A belt pulley at the front of a tracked robot turns on a fixed shaft that sticks out of an arm. When the robot hits a wall, that shaft takes 1,100 N across it, 22 mm outboard of the arm, and it must stay straight.

Count from the arm's outer face. Inboard, the arm has an 8 mm bore through its 14 mm, with a 0.4 mm lead-in at the outer face. A clamp collar, 5 mm bore and 9 mm wide, sits against its inner face, and the hull's wall is 24 mm inboard.

Outboard, the pulley's two 8 x 16 x 5 bearings start at 9 and 30 mm. Next to the second comes a spacer ring, 5.2 mm bore and 12 mm long, and then another collar like the first. The belt's edge is at 64 mm.

It lives in mud and water. Two per robot, 200 a year.

At the arm's face the blow makes 1,100 × 22 mm = 24 N m. On the 8 mm seat that is 32 × 24,200 / (π × 8.02³) = 478 MPa. Soft stainless would bend, so I take 420, which hardens well above that and still resists rust.

The shaft is turned in steps, 79 mm long. The arm's seat is 8.02 mm, a light press. It starts 0.3 mm inside the bore, so the inner collar pulls against the arm and not against the shaft's own step.

Next comes a 10 mm shoulder, 9 mm long. It stops against the arm on one side and carries the first bearing's inner ring on the other.

The bearings sit on 8 mm. That seat ends 0.2 mm short of the second bearing's outer face, so the spacer ring rests against the bearing and never against the step. Both ends are 5 mm for the collars, which only hold things endwise.

After hardening, both seats are ground in one holding to keep them in line.

The shoulder meets both seats in a radius: 0.3 mm at the arm's face, which the bore's lead-in clears, and 0.2 mm at the bearing, which the bearing's own corner clears. The grinding wheel's corners are dressed to those radii, so that it cuts no notch. In a sharp corner at the arm's face a blow could crack the hard steel: with the 0.05 mm that a tool's tip leaves, the stress there would be three times the 478 MPa or more, over 1,400 MPa. With 0.3 mm the stress in the corner is about twice the 478 MPa, some 960 MPa, and 420 hardened and tempered low yields at about 1,300 MPa.

The part in FreeCAD (millimetres):

```python
"""Idler shaft. The origin lies in its inboard end and Z points outboard; the arm's outer face is at Z = 23."""

import FreeCAD as App
import Part
from FreeCAD import Vector

EDGE, FINE_EDGE = 0.4, 0.3
TRACK_Y = 174
RING_T = 18
HULL_Y = 128
BLOCK_Y = (HULL_Y, 138)
ARM_T = 10
ARM_Y = (BLOCK_Y[1], BLOCK_Y[1] + ARM_T)
ARM_BOSS = (15, 4)  # lengthens the idler shaft's seat
IDLER_BEARING = (8, 16, 5)
IDLER_RECESS = 4
CORE_L = RING_T + 2 * IDLER_RECESS
CORE_Y = (TRACK_Y - CORE_L / 2, TRACK_Y + CORE_L / 2)
SHAFT_SEAT_D, SHAFT_PRESS, SHAFT_SHOULDER_D, IDLER_RING_L = 8, 0.02, 10, 12
ARM_FILLET, BEARING_FILLET = 0.3, 0.2  # where the shoulder meets the seats; the bore's lead-in and the bearing's own corner clear them
COLLAR = (5, 16, 9)


def stepped(start, steps, lead=EDGE):
    """The (r, z) outline of a turned piece from its steps (diameter, end), with a lead-in at both ends and every shoulder."""
    points, radii = [], [0, *(d / 2 for d, _ in steps), 0]
    for before, r, after, (_, end) in zip(radii, radii[1:], radii[2:], steps):
        points += [(r - lead, start), (r, start + lead)] if r - before > lead + 0.05 else [(r, start)]
        points += [(r, end - lead), (r - lead, end)] if r - after > lead + 0.05 else [(r, end)]
        start = end
    return points


def turned(outline):
    """The solid of that outline about Z."""
    points = [(0, outline[0][1]), *outline, (0, outline[-1][1]), (0, outline[0][1])]
    half = Part.Face(Part.makePolygon([Vector(r, 0, z) for r, z in points]))
    return half.revolve(Vector(0, 0, 0), Vector(0, 0, 1), 360)


def from_y(y, steps):
    return [(d, end - y) for d, end in steps]


COLLAR_Y = (ARM_Y[0] - COLLAR[2], CORE_Y[1] + IDLER_RING_L)
SHAFT_STEPS = [(COLLAR[0], ARM_Y[0] + 0.3), (SHAFT_SEAT_D + SHAFT_PRESS, ARM_Y[1] + ARM_BOSS[1]), (SHAFT_SHOULDER_D, CORE_Y[0]),
               (IDLER_BEARING[0], CORE_Y[1] - 0.2), (COLLAR[0], COLLAR_Y[1] + COLLAR[2])]
SHAFT_OUTLINE = stepped(0, from_y(COLLAR_Y[0], SHAFT_STEPS), FINE_EDGE)

shaft = turned(SHAFT_OUTLINE)
for y, radius in ((ARM_Y[1] + ARM_BOSS[1], ARM_FILLET), (CORE_Y[0], BEARING_FILLET)):
    circles = [e for e in shaft.Edges if not e.Degenerated and isinstance(e.Curve, Part.Circle)]
    shaft = shaft.makeFillet(radius, [e for e in circles if abs(e.Curve.Center.z - (y - COLLAR_Y[0])) < 0.01 and e.Curve.Radius < SHAFT_SEAT_D / 2 + 0.1])

result = shaft
Part.show(result)
```
